- Closes the filler of a sprayer's 10 L tank, inside a screw ring that turns while the lid stays still.
- Datum: the neck's axis; heights from the neck's rim.
- Neck: 126 mm outside, 102 mm mouth. A soft seal on its rim works at 2.8 mm.
- Ring: its underside is at 4.8 mm and its top at 7.3. It presses down with 90 N through an edge that starts at 124 mm diameter, three spokes and a hub with a 7.2 mm hole.
- A strap on top of the hub is held to the lid by a 2.9 x 9.5 mm tapping screw; the strap is 1.5 mm thick.
- Air must come in as the pump draws 5 L/min, but no liquid may get out. An umbrella valve is given: 3 mm stem, 10 mm across.
- Pesticide inside, sun outside. 1,000 a year.

Between seal and ring there is 2 mm, so the lid is a flat disc 2 mm thick. At 126 mm it covers the whole rim of the neck and reaches 1 mm under the ring's edge. I mould it in black PP: it stands pesticides, and its carbon black keeps the sun from making it brittle.

A 7 mm boss rises 2.5 mm through the ring's hub to its top. The strap is screwed down on this boss, so the ring stays free to turn. A second boss goes 6 mm down, and the 2.3 mm screw hole ends inside it, 9 mm deep. The screw needs 8, and 1.5 mm of plastic stays below, so nothing leaks along its thread.

The valve sits 30 mm off centre, clear of the bosses. Its soft head stands 0.8 mm above the wall that holds it. On a flat lid the ring's spokes would rub over it, and a spoke that stopped on the head could press the valve open and let pesticide out. So the valve's seat is sunk 1 mm, in a recess 12 mm across whose floor dips with it and stays 2 mm thick; the head lies 0.2 mm under the spokes. The recess is also wider than a spoke, so air still comes in when one stops over it. Round its 3 mm stem hole are three 1.6 mm holes, 6 mm² in all. At 5 L/min air passes at 14 m/s and loses about 3 mbar, which neither starves the pump nor holds the lid down.

The part in CadQuery (millimetres):

```python
"""Cap lid. Z is the neck's axis and points up; the neck's rim is at z = 39.7."""

import math
import cadquery as cq

NECK_D = 126
CAP_TOP = 47
CAP_T = 2.5
LID_T = 2


def rounds(d, z0, z1, at=(0, 0), draft=1.0):
    """A pin, boss or recess along Z that has this diameter at z0 and narrows toward z1."""
    height = abs(z1 - z0)
    far = d / 2 - height * math.tan(math.radians(draft))
    direction = cq.Vector(0, 0, 1 if z1 > z0 else -1)
    return cq.Workplane(obj=cq.Solid.makeCone(d / 2, far, height, cq.Vector(*at, z0), direction))


LID_Z, VENT = CAP_TOP - CAP_T - LID_T, (0, 30)
SEAT_D, SEAT_DROP = 12, 1  # the valve's seat is sunk, so that its head, 0.8 high, stays under the ring's spokes

lid = (
    rounds(NECK_D, LID_Z, LID_Z + LID_T)
    .union(rounds(7, LID_Z + LID_T, CAP_TOP))
    .union(rounds(7, LID_Z, LID_Z - 6))
)
lid = lid.cut(cq.Workplane("XY", origin=(0, 0, LID_Z - 4.5)).circle(2.3 / 2).extrude(CAP_TOP - LID_Z + 4.5))
lid = lid.union(rounds(SEAT_D + 2 * LID_T, LID_Z, LID_Z - SEAT_DROP, VENT))  # the floor dips with the recess
lid = lid.cut(rounds(SEAT_D, LID_Z + LID_T, LID_Z + LID_T - SEAT_DROP, VENT))

# Holes for the stem of an umbrella valve, and for what flows under its rim
valve_seat = (
    cq.Workplane("XY", origin=(*VENT, LID_Z - SEAT_DROP))
    .circle(3 / 2)
    .polarArray(3.4, 30, 360, 3)
    .circle(1.6 / 2)
    .extrude(LID_T)
)
lid = lid.cut(valve_seat)  # air comes in under the umbrella as the pump draws

result = lid
```
